A truck's control units share one removable carrier on six rubber mounts, 10 mm high with M4 threads, at (±48, 13), (±228, 84) and (±100, 166), in mm across and back from the middle of the front wall's inner face. It takes, by centre and M4 screw pattern, a computer at (−172, 39), 112 × 48; relays at (−76, 48) and (172, 48), 56 lengthwise; a distribution block at (0, 62), 96 across; a contactor at (112, 52), 66 lengthwise; a fuse box at (224, 41), 64 lengthwise; and a circuit board at (0, 136), six M3 in three columns 79 apart and two rows 72 apart. Two motors, from 121 mm outward on each side and 103 to 183 back, hang 13 mm above the base, a battery stop lies 181 back, the units weigh 1.4 kg together, and 300 are needed a year.

The motors hang too low for a plate to pass under them, so the shelf is a T. Its wide part, 476 across, fills the space ahead of them and stops 9 mm short. The stem, 220 wide, runs back between them with 11 mm to each. The front edge keeps 4 mm to the wall, and the rear edge 3.5 to the battery stop.

There are only 10 mm beneath, with no way to hold a nut, so every unit screws into the plate itself. At 6 mm thick it gives an M4 more than eight threads.

Aluminium 5052 brings the shelf to 1 kg, where steel would weigh nearly three, and it spreads the units' heat.

The outline, with 6 mm corners, is laser-cut. Then the mounts' holes are drilled at 4.5 and the others tapped. It stays flat and uncoated.

The part in build123d (millimetres):

```python
"""Electronics shelf.

X runs across, Y back and Z up from the underside. The origin lies 428 behind the front wall's inner face, so a distance back from that wall is Y + 428.
"""

from build123d import *

def four(x, y):
    """The corners of a hole pattern about the origin."""
    return [(i * x, j * y) for i in (-1, 1) for j in (-1, 1)]


SIDES = (-1, 1)
CLEAR = {3: 3.4, 4: 4.5, 5: 5.5, 6: 6.6, 8: 9.0}
SHELF_T = 6
SHELF_MOUNTS = [(s * x, y) for s in SIDES for x, y in ((100, -262), (48, -415), (228, -344))]
BOARD_Y = -292
BOARD_HOLES = [(x, y) for x in (-79, 0, 79) for y in (-36, 36)]
UNITS = {
    "Driver": ((26, 116, 90), [(0, -64), (0, 64)]),
    "Computer": ((100, 68, 48), four(56, 24)),
    "Charge relay": ((30, 44, 36), [(0, -28), (0, 28)]),
    "Distribution block": ((84, 48, 24), [(-48, 0), (48, 0)]),
    "Contactor": ((52, 52, 52), [(0, -33), (0, 33)]),
    "Precharge relay": ((30, 44, 36), [(0, -28), (0, 28)]),
    "Brake chopper": ((72, 50, 32), [(-42, 0), (42, 0)]),
    "Isolator": ((40, 56, 40), [(-24, -10), (24, -10)]),
    "Fuse": ((24, 52, 34), [(0, -32), (0, 32)]),
    "Converter": ((72, 50, 32), [(-42, 0), (42, 0)]),
    "Safety relay": ((76, 60, 32), [(-44, 0), (44, 0)]),
    "Tip lamp": ((56, 18, 22), [(-34, 0), (34, 0)]),
    "Tip sensor": ((30, 22, 26), [(-21, 0), (21, 0)]),
    "Pallet sensor": ((24, 16, 7), [(0, -14), (0, 14)]),
}
ON_SHELF = {"Computer": (-172, -389), "Charge relay": (-76, -380), "Distribution block": (0, -366), "Contactor": (112, -376), "Precharge relay": (172, -380), "Fuse": (224, -387)}


def both_halves(half):
    """An outline from its right half."""
    return [*half, *[(-x, y) for x, y in reversed(half)]]


def cut_holes(points, d):
    with Locations(*points):
        Circle(d / 2, mode=Mode.SUBTRACT)


with BuildPart() as p:
    with BuildSketch() as s:
        Polygon(*both_halves([(238, -424), (238, -334), (110, -334), (110, -250)]), align=None)
        fillet(s.vertices(), 6)
        cut_holes(SHELF_MOUNTS, CLEAR[4])
        cut_holes([(x + u, y + v) for name, (x, y) in ON_SHELF.items() for u, v in UNITS[name][1]], 4)
        cut_holes([(x, BOARD_Y + y) for x, y in BOARD_HOLES], 3)
    extrude(amount=SHELF_T)

result = p.part
```
